Tools bolt to a robot through this flange, which must offer the standard face ISO 9409-1-100-6-M8: six M8 threads on a 100 mm circle, a 63 mm pilot bore and an 8 mm pin at 50 mm radius. Behind it turns the output of the last reducer, 94 mm across, with twelve M6 threads at 38 mm radius in three groups of four (at 30, 50, 70 and 90°, then every 120°); the reducer's fixed case begins 3 mm behind that output's face, and the tool face may stand up to 30 mm in front of it. The tool weighs up to 60 kg, the drive peaks at 610 N m, and 400 flanges are needed a year.

Tools are bolted on and off, so the threads and the pilot should be steel. I turn the flange from 42CrMo4, 125 mm across, and then drill, ream and tap it.

The tool face lies 24 mm in front of the output. That keeps the M8 threads, 16 mm deep, blind, so no dirt passes through to the reducer.

A rim at the back reaches 2.5 mm over the output's 94 mm edge and centres the flange there, still 0.5 mm clear of the fixed case.

The M6 heads are sunk 9 mm, because a tool must lie flat over them. Their 11 mm seats just fit between the pilot bore and the tool threads, with 1 mm and 2.5 mm of metal to spare. With about 13 kN in each screw and a friction of 0.15, they hold 12 × 13,000 × 0.15 × 0.038 = 890 N m, against 610 at peak. The flange is blackened, since paint would spoil the fits.

The model, in CadQuery:

```python
"""Tool flange. The tool face lies on z = 0 and looks along +z; the face of the reducer's output is at z = -24."""

import math
import cadquery as cq

LEAD = 0.5  # lead-in chamfer
PITCH = {8: 1.25}
CLEAR = {6: 6.6}
SINK = {6: 11}


def polar(r, angle):
    return r * math.cos(math.radians(angle)), r * math.sin(math.radians(angle))


def ring(d, count, start=0):
    return [polar(d / 2, start + 360 * k / count) for k in range(count)]


CLUSTERS = [polar(38, 120 * k + a) for k in range(3) for a in (30, 50, 70, 90)]
HUB_D = 94
FLANGE_D = 125
FLANGE_T = 24
TOOL_SCREWS, TOOL_PIN, TOOL_PILOT = ring(100, 6, 30), polar(50, 0), 63  # ISO 9409-1-100-6-M8


def turned(profile):
    """A profile of (radius, height) points, revolved about z."""
    return cq.Workplane("XZ").polyline(profile).close().revolve(360, (0, 0, 0), (0, 1, 0))


POINT = math.tan(math.radians(20))  # a 140 degree drill


def tap(m, depth):
    core, drilled = m - PITCH[m], depth + 2 * PITCH[m]
    return turned([(0, -drilled - POINT * core / 2), (core / 2, -drilled), (core / 2, -depth), (m / 2, -depth), (m / 2, 0), (0, 0)])


def ream(d, depth):
    return turned([(0, -depth - POINT * d / 2), (d / 2, -depth), (d / 2, 0), (0, 0)])


FLANGE = [
    (0, -FLANGE_T),
    (HUB_D / 2, -FLANGE_T),
    (HUB_D / 2, -FLANGE_T - 2),
    (HUB_D / 2 + LEAD, -FLANGE_T - 2.5),
    (FLANGE_D / 2 - 1, -FLANGE_T - 2.5),
    (FLANGE_D / 2, -FLANGE_T - 1.5),
    (FLANGE_D / 2, -1),
    (FLANGE_D / 2 - 1, 0),
    (TOOL_PILOT / 2 + LEAD, 0),
    (TOOL_PILOT / 2, -LEAD),
    (TOOL_PILOT / 2, -6),
    (0, -6),
]

flange = turned(FLANGE)

# carrier screws and their seats
flange = flange.copyWorkplane(cq.Workplane("XY")).pushPoints(CLUSTERS).cboreHole(CLEAR[6], SINK[6], 9)

# tool threads
flange = flange.cut(cq.Workplane("XY").pushPoints(TOOL_SCREWS).eachpoint(tap(8, 16).val()))

# tool pin hole
flange = flange.cut(ream(8, 10).translate((*TOOL_PIN, 0)))

result = flange
```
